The rotor core of our servo motor is a bonded stack, 156 mm long, pressed onto a shaft of 50.04 mm. Design its sheet; about 1.56 million are needed a year.

Eight rows of magnets are bonded to the outside. Each magnet is 36 mm wide and 4 mm thick, with a curved underside of 54 mm radius. The rows must sit at equal angles without a separate jig, and nothing of the core may rise above the magnets. They put about 0.9 T into the core. This flux turns with the rotor, so the steel sees it as nearly steady.

The core passes 150 N·m to the shaft at peak. The robot accelerates hard, so inertia and mass should be low. Top speed is 3000 rpm.

Steady flux causes little loss, so the sheet can be 0.5 mm M400-50A, which is cheaper and needs fewer strokes than a thinner one. A progressive die makes it, and the bonded stack's bore is ground to 50.00 mm for a press fit of 0.04 mm.

The outside is 108 mm across, matching the magnets. Between the beds stand eight nibs, 1 mm high. They leave 36.2 mm for each 36 mm magnet, so the sheet itself sets the angles.

Eight 21 mm holes on a 77 mm circle take out 2,770 mm². Over the stack that is 3.3 kg, and about 0.005 kg·m² of inertia. Each hole lies under the middle of a magnet, where the flux divides to both sides and little runs round the core. Between the poles, where it is greatest, the full depth of iron remains. A 3 mm ring is left between the holes and the shaft, and 5 mm outside them.

The model, in OpenSCAD:

```openscad
// Rotor lamination.

$fn = 256;

ROTOR_SHEET = 0.5;
POLES = 8;
CORE_D = 108;
MAGNET_W = 36;
CORE_HOLE = 21;
CORE_HOLE_CIRCLE = 77;
NIB_H = 1;
CORE_SEAT = 50;

module polar_locations(radius, count) {
    for (i = [0 : count - 1])
        rotate(i * 360 / count)
            translate([radius, 0])
                children();
}

module core_outline() {
    difference() {
        circle(CORE_D / 2 + NIB_H);
        polar_locations(CORE_D / 2, POLES)  // beds of the magnets, between locating nibs
            square([10, MAGNET_W + 0.2], center = true);
    }
    circle(CORE_D / 2);
}

linear_extrude(ROTOR_SHEET)
    difference() {
        core_outline();
        circle(CORE_SEAT / 2);
        polar_locations(CORE_HOLE_CIRCLE / 2, POLES)
            circle(CORE_HOLE / 2);
    }
```
